On a manual wafer probe station, a hand lever on a cross shaft raises the platen that carries the needles. This part ends the lever's swing at both ends.

- The shaft is 12 mm in diameter and lies level, its axis 19 mm above a flat aluminium deck. The deck may take the stopping force.
- The lever swings 110° between its stops.
- Someone may push with 100 N on the lever's end, 390 mm from the axis. That is 39 N m, at either stop.
- Along the shaft, 26 mm is free between a brake block and the wall that holds the shaft's bearing.
- A cross wall stands 26 mm ahead of the axis. The part must pass it throughout the swing.
- Indoor use, 15 to 35 °C.
- 60 a year, one per station.

The deck is already there as a stop, so the part is a hub with two toes that land on it, one at each end of the swing. Each toe ends in a flat 19 mm from the shaft's axis, and the two flats are turned 110° apart, so both land square.

The flats are centred 12 mm to the side of the axis. At 39 N m one presses with 39 000 / 12 = 3250 N. It is 6 mm wide and 12 mm thick, so the aluminium sees 3250 / 72 = 45 MPa.

A 4 mm cross pin, between the toes, ties the 24 mm hub to the shaft. Each side of the hub takes 39 000 / 18 = 2170 N on 4 × 6 mm, or 90 MPa, which C45 steel carries easily. The toes reach 24.2 mm from the axis and pass the cross wall by 1.8 mm.

It is milled from flat bar, the bore reamed, then blackened.

The part in FreeCAD (millimetres):

```python
"""Stop dog. Its two toes land flat on the deck, one at each end of the lever's swing.

The shaft's axis is z; x runs to the rear and y up.
"""

import math
import FreeCAD as App
import Part
from FreeCAD import Vector

FOOT_H = 10
FLOOR_T, WALL_H, DECK_T = 8, 67, 6
FLOOR_Z = FOOT_H + FLOOR_T
DECK_Z = FLOOR_Z + WALL_H + DECK_T
SHAFT_Z = 110
SHAFT_D = 12
SHAFT_PIN = 4
LEVER_SWING = 110
CAM_R = 17
DOG_T = 12
DOG_TOE = 12
DOG_TOE_R = 5
DOG_SOLE = 1
DOG_FILLET = 3.5


def arc(start, end, centre):
    """The shorter arc from start to end."""
    middle = ((start + end) * 0.5 - centre).normalize() * (start - centre).Length
    return Part.Arc(start, centre + middle, end).toShape()


def neck(toe, side):
    """Fillet between the hub and one side of a toe: its ends on hub and toe, and its centre."""
    along = Vector(toe).normalize()
    across = Vector(-along.y, along.x, 0) * side
    hub_r = SHAFT_D + DOG_FILLET
    offset = DOG_TOE_R + DOG_FILLET
    reach = math.sqrt(hub_r**2 - offset**2)
    centre = along * reach + across * offset
    return centre * (SHAFT_D / hub_r), along * reach + across * DOG_TOE_R, centre


DOG_PIN = Vector(-1, 1, 0).normalize()  # between the dog's toes

deck = DECK_Z - SHAFT_Z
down = Vector(-DOG_TOE, deck + DOG_TOE_R - DOG_SOLE, 0)
up = App.Rotation(Vector(0, 0, 1), LEVER_SWING).multVec(Vector(DOG_TOE, down.y, 0))

# outline, counterclockwise: each toe, then the hub as far as the next toe
edges = []
for toe, next_toe in ((down, up), (up, down)):
    along = Vector(toe).normalize()
    across = Vector(-along.y, along.x, 0) * DOG_TOE_R
    hub_1, side_1, centre_1 = neck(toe, -1)
    hub_2, side_2, centre_2 = neck(toe, 1)
    edges += [
        arc(hub_1, side_1, centre_1),
        Part.LineSegment(side_1, toe - across).toShape(),
        Part.Arc(toe - across, toe + along * DOG_TOE_R, toe + across).toShape(),
        Part.LineSegment(toe + across, side_2).toShape(),
        arc(side_2, hub_2, centre_2),
        arc(hub_2, neck(next_toe, -1)[0], Vector(0, 0, 0)),
    ]
outline = Part.Face(Part.Wire(edges))
dog = outline.translated(Vector(0, 0, -DOG_T / 2)).extrude(Vector(0, 0, DOG_T))

for swing in (0, LEVER_SWING):
    sole = Part.makeBox(4 * DOG_TOE, DOG_TOE_R, 2 * DOG_T, Vector(-2 * DOG_TOE, deck - DOG_TOE_R, -DOG_T))
    sole.rotate(Vector(0, 0, 0), Vector(0, 0, 1), swing)
    dog = dog.cut(sole)

dog = dog.cut(Part.makeCylinder(SHAFT_D / 2, 2 * DOG_T, Vector(0, 0, -DOG_T)))
dog = dog.cut(Part.makeCylinder(SHAFT_PIN / 2, 4 * CAM_R, DOG_PIN * (-2 * CAM_R), DOG_PIN))

result = dog
Part.show(result)
```
